This plate carries a whole alignment stage and bolts to the customer's machine. Datum: centre of the underside. Four stations lie at quarter turns; r runs outward, t counterclockwise, in mm.

- Every station: a support's foot, 28 (r) × 40 (t) with 4 mm corners, centred on r 50, t 2.5, on a 0.8 mm shim (ground to suit, 0.65 to 0.95) that rests at height 3.7; M3 screws from below on 20 × 32. Sensor bar at height 8: M2 at r 69, t 0 and ±13; at 270° there is no bar, and the holes stay spare. Host screw: M4 at r 79, t 40.
- At 0, 90, 180°: motor bracket at height 8, M3 at r 41 and 63, t −29.5; 3 mm dowels at t −23.5.
- At 270°: end stops, M3 at r 46.25 and 53.75, t ±30.5.
- Cable holders: M3 at (−78.5, −65), M2.5 at (24.9, 23.1) and (−28, 62).

Keep 30 mm clear in the middle. One support may press with 345 N. Dry room; 300 a year.

The plate's main task is to place four supports, so everything that locates them is cut from the top in one set-up. It is milled from 6061 plate and anodised black.

At 170 mm square, the outline leaves 6 mm from the host screws' centres to the edge. The 8 mm thickness follows from the bracket height, and the pockets go 4.3 mm down to the required 3.7 mm. They are 0.05 mm larger than the feet. Their 3.5 mm corners stay clear of the feet's 4 mm corners.

That thin floor must still take screw heads from below. Low button heads need only 1.8 mm, leaving 1.9 mm under them. Brackets and stops bear on full thickness, so ordinary cap heads sink 3.3 mm and leave 4.7 mm.

Dowel holes are 2.98 mm, a press fit, right through, with a lead-in below. The 40 mm opening exceeds the light path and leaves 16 mm to each pocket.

The model, in CadQuery:

```python
"""Base."""

import math

import cadquery as cq

BUTTON_CBORE_DEPTH = 1.8
M3_CLEAR = 3.4
M3_CBORE = 6
M3_CBORE_DEPTH = 3.3
LEAD_IN = 0.3
FIT = 0.05  # play of a foot in its pocket
BASE_W, BASE_T = 170, 8
CORNER, EDGE = 2, 0.5
APERTURE = 40
MOUNT_AT, MOUNT_D, MOUNT_CBORE, MOUNT_DEPTH = (79, 40), 4.5, 8, 4.5
SUPPORT_R = 50
SIDES = {"U": 0, "V": 180, "W": 90, "Idler": 270}
AXES = ("U", "V", "W")
FREE_STOP = 8.5  # how far the support at 270 degrees slides from its middle to either end stop
RELIEF = 0.5
SKIRT = 17
LOWER_Z = 9
LOWER_Y = 2.5
BOTTOM_W = 28
BOTTOM_L = 40
BOTTOM_T = 4
BOTTOM_Z = LOWER_Z - RELIEF - BOTTOM_T
BOTTOM_SCREWS = (20, 32)
SHIM_T = 0.8
POCKET_Z, POCKET_R = BOTTOM_Z - SHIM_T, 3.5
LIMIT_SCREW, LIMIT_PITCH = 5, 7.5
AXIS_X = 2
MOTOR_Y = -39.5
FOOT_HOLE, FOOT_SCREW, FOOT_DOWEL = 11, 10, 16
FOOT_DOWEL_PRESS = 2.98
BAR_HOLE_X, BAR_HOLES = 19, (-13, 0, 13)
SADDLE_AT = (-78.5, -65)
CLIP_ARM = 6
LANE_X, LANE_END, LANE_ANGLE, LANE_CLIP_BACK, EDGE_CLIP_Y = -34, (59, 33), 6.5, 35, 62


def grid(x, y):
    """The four corners of a rectangle about the origin."""
    return [(i * x / 2, j * y / 2) for i, j in ((1, 1), (-1, 1), (-1, -1), (1, -1))]


def turned(point, angle, about=(0, 0)):
    """A point given from a centre, turned by an angle in degrees about that centre."""
    (x, y), a = point, math.radians(angle)
    return (
        about[0] + x * math.cos(a) - y * math.sin(a),
        about[1] + x * math.sin(a) + y * math.cos(a),
    )


def on_base(names, points):
    """Where points of the named supports lie on the base."""
    return [turned((SUPPORT_R + x, y), SIDES[name]) for name in names for x, y in points]


def from_below(points):
    """Points of the base as seen on its underside, where y runs the other way."""
    return [(x, -y) for x, y in points]


CLIP_HOLES = [
    turned((-LANE_CLIP_BACK, -CLIP_ARM), LANE_ANGLE, LANE_END),
    turned((0, -CLIP_ARM), 90, (LANE_X, EDGE_CLIP_Y)),
]
MOUNT_HOLES = [turned(MOUNT_AT, turn) for turn in SIDES.values()]
BLOCK_HOLES = [(x, LOWER_Y + y) for x, y in grid(*BOTTOM_SCREWS)]
FOOT_SCREWS = [(AXIS_X + side * FOOT_HOLE, MOTOR_Y + FOOT_SCREW) for side in (-1, 1)]
FOOT_DOWELS = [(AXIS_X + side * FOOT_HOLE, MOTOR_Y + FOOT_DOWEL) for side in (-1, 1)]
BAR_SCREWS = [(BAR_HOLE_X, y) for y in BAR_HOLES]
LIMIT_HOLES = [(side * LIMIT_PITCH / 2, LIMIT_SCREW) for side in (-1, 1)]
LIMIT_SCREWS = [turned((x, SKIRT + FREE_STOP + y), turn) for turn in (0, 180) for x, y in LIMIT_HOLES]

base = (
    cq.Workplane("XY")
    .rect(BASE_W, BASE_W)
    .extrude(BASE_T)
    .edges("|Z")
    .chamfer(CORNER)
    .faces(">Z")
    .workplane(origin=(0, 0, BASE_T))
    .hole(APERTURE)
    .faces("|Z")
    .edges()
    .chamfer(EDGE)
)

# pockets that locate the supports
pocket = (
    cq.Workplane("XY", origin=(SUPPORT_R, LOWER_Y, POCKET_Z))
    .rect(BOTTOM_W + FIT, BOTTOM_L + FIT)
    .extrude(BASE_T - POCKET_Z)
    .edges("|Z")
    .fillet(POCKET_R)
)
for angle in SIDES.values():
    base = base.cut(pocket.rotate((0, 0, 0), (0, 0, 1), angle))

# the mouths of the pockets lie between the aperture and the rim
base = (
    base.faces(">Z")
    .edges()
    .filter(lambda e: APERTURE / 2 < math.hypot(e.Center().x, e.Center().y) < BASE_W / 2 - 2 * EDGE)
    .chamfer(LEAD_IN)
)

base = (
    base.faces(">Z")
    .workplane(origin=(0, 0, BASE_T))
    .pushPoints(MOUNT_HOLES)
    .hole(MOUNT_D)
    .pushPoints(MOUNT_HOLES)
    .cskHole(MOUNT_CBORE, MOUNT_CBORE + 2 * LEAD_IN, 90, depth=MOUNT_DEPTH)
    .pushPoints(on_base(SIDES, BAR_SCREWS))
    .hole(2)
    .pushPoints([SADDLE_AT])
    .hole(3)
    .pushPoints(CLIP_HOLES)
    .hole(2.5)
)

base = (
    base.faces("<Z")
    .workplane(origin=(0, 0, 0))
    .pushPoints(from_below(on_base(SIDES, BLOCK_HOLES)))
    .cboreHole(M3_CLEAR, M3_CBORE, BUTTON_CBORE_DEPTH)
    .pushPoints(from_below(on_base(AXES, FOOT_SCREWS) + on_base(["Idler"], LIMIT_SCREWS)))
    .cboreHole(M3_CLEAR, M3_CBORE, M3_CBORE_DEPTH)
    .pushPoints(from_below(on_base(AXES, FOOT_DOWELS)))
    .cskHole(FOOT_DOWEL_PRESS, FOOT_DOWEL_PRESS + 2 * LEAD_IN, 90)
)

result = base
```
